Inside a robot's head, an LCD and its backlight are stacked between a foam seal and a circuit board. Design the frame that keeps the stack in line and stray light in. Datum: middle of the window's front face, y up, z rearward, in mm.

- LCD glass: 55 x 31, from y -10.3 to 20.7, front at z 2.75. Backlight layers of the same outline follow, up to z 8.
- Foam seal: 54.4 x 18.4, centred. It must reach the glass freely.
- Window seat of the head: ends at z 0.9.
- Head's inner wall: rounds rearward beside the frame; at y -10 it reaches z 0.8 at x ±27.5 and z 1.9 at x ±28.7.
- Board: its front face is at z 8. It alone bears the seal's push; this frame must not press on the glass.
- Head's bosses: 4.6 across, top at z 6.3, at (14.5, -14) and (-14.5, 24.4), for 2.2 screws whose heads seat at z 8.
- The layers are dropped in from behind.
- 20 a year, indoors.

The frame carries no load, so thin walls will do, but it must stop light. Black resin does that without paint, and it prints flat on the face that meets the board. The upper lip then hangs 11.5 mm out from its wall, so it needs supports, whose stubs are trimmed flush to keep the glass clear.

The walls are 1 mm thick round an opening of 55.4 x 31.4, which gives the glass 0.2 mm of play on each side. A 0.3 mm chamfer at the rear leads the layers in.

Two lips, 0.8 mm thick, cover the glass's margins above and below. Between them the front is open over 18.8 mm, so the seal passes through to the glass. The lips end at z 2.35, 0.4 short of the glass, so only the seal touches it. Their front is at 1.55 and clears the window seat by 0.65. A 1.2 mm bevel round the front keeps the frame 0.4 off the head's rounded wall, which a square edge would meet. It leaves 0.4 mm of wall at the root of the lips, and 0.3 at the corners.

Two round-ended ears, one on the upper edge and one on the lower, reach the head's bosses. They are 1.7 mm thick, which brings their rear flush with the frame at z 8, and their 2.4 mm holes pass the screws.

CAD program (build123d, mm):

```python
"""Display carrier."""

from build123d import *

UP = (Align.CENTER, Align.CENTER, Align.MIN)
DOWN = (Align.CENTER, Align.CENTER, Align.MAX)
SIDES = (-1, 1)
PASS_D = 2.4
LEAD_IN = 0.3  # chamfer at the rear of the opening
PLAY = 0.2  # above and below the gasket
PANE_H = 18.4
PANE_T = 1
GASKET_SQUEEZED = 1.75
LCD_W = 55
LCD_BOTTOM = -10.3
LCD_TOP = 20.7
LCD_T = 2
FILM_T, GUIDE_T = 0.125, 3
LCD_Z = PANE_T + GASKET_SQUEEZED
GUIDE_Z = LCD_Z + LCD_T + FILM_T
BOARD_Z = GUIDE_Z + GUIDE_T + FILM_T
STACK_PLAY, CARRIER_WALL, CARRIER_LIP, CARRIER_BEVEL = 0.2, 1, 0.8, 1.2
LIP_Z = LCD_Z - 2 * STACK_PLAY  # the carrier's lips stand clear of the glass: only the gasket presses the stack on the board
CARRIER_W, CARRIER_H = LCD_W + 2 * (STACK_PLAY + CARRIER_WALL), LCD_TOP - LCD_BOTTOM + 2 * (STACK_PLAY + CARRIER_WALL)
STACK_MID = (LCD_TOP + LCD_BOTTOM) / 2
EAR_X = 14.5
EAR_REACH = 19.2
EAR_D = 5.4
EAR_T = 1.7
CARRIER_SCREWS = [(s * EAR_X, STACK_MID - s * EAR_REACH) for s in SIDES]


def ears(places, d):
    """Round-ended tabs from the carrier's outline to its screws."""
    with BuildSketch() as tabs:
        for x, y in places:
            with Locations((x, y)):
                Circle(d / 2)
                Rectangle(d, EAR_REACH - CARRIER_H / 2 + CARRIER_WALL / 2, align=(Align.CENTER, Align.MIN if y < 0 else Align.MAX))
    return tabs.sketch


with BuildPart() as carrier:
    with BuildSketch(Plane.XY.offset(LIP_Z - CARRIER_LIP)):
        with Locations((0, STACK_MID)):
            RectangleRounded(CARRIER_W, CARRIER_H, 1.5)
    extrude(amount=BOARD_Z - LIP_Z + CARRIER_LIP)
    chamfer(carrier.edges().group_by(Axis.Z)[0], CARRIER_BEVEL)
    extrude(Pos(Z=BOARD_Z) * ears(CARRIER_SCREWS, EAR_D), -EAR_T)
    with Locations((0, STACK_MID, LIP_Z)):
        Box(LCD_W + 2 * STACK_PLAY, LCD_TOP - LCD_BOTTOM + 2 * STACK_PLAY, BOARD_Z, align=UP, mode=Mode.SUBTRACT)
    chamfer(carrier.faces().sort_by(Axis.Z)[-1].inner_wires()[0].edges(), LEAD_IN)
    with Locations((0, 0, LIP_Z)):  # the gasket reaches the glass between two lips, which mask its edges
        Box(CARRIER_W, PANE_H + 2 * PLAY, CARRIER_LIP, align=DOWN, mode=Mode.SUBTRACT)
    with Locations(*CARRIER_SCREWS):
        Cylinder(PASS_D / 2, BOARD_Z, align=UP, mode=Mode.SUBTRACT)

result = carrier.part
```
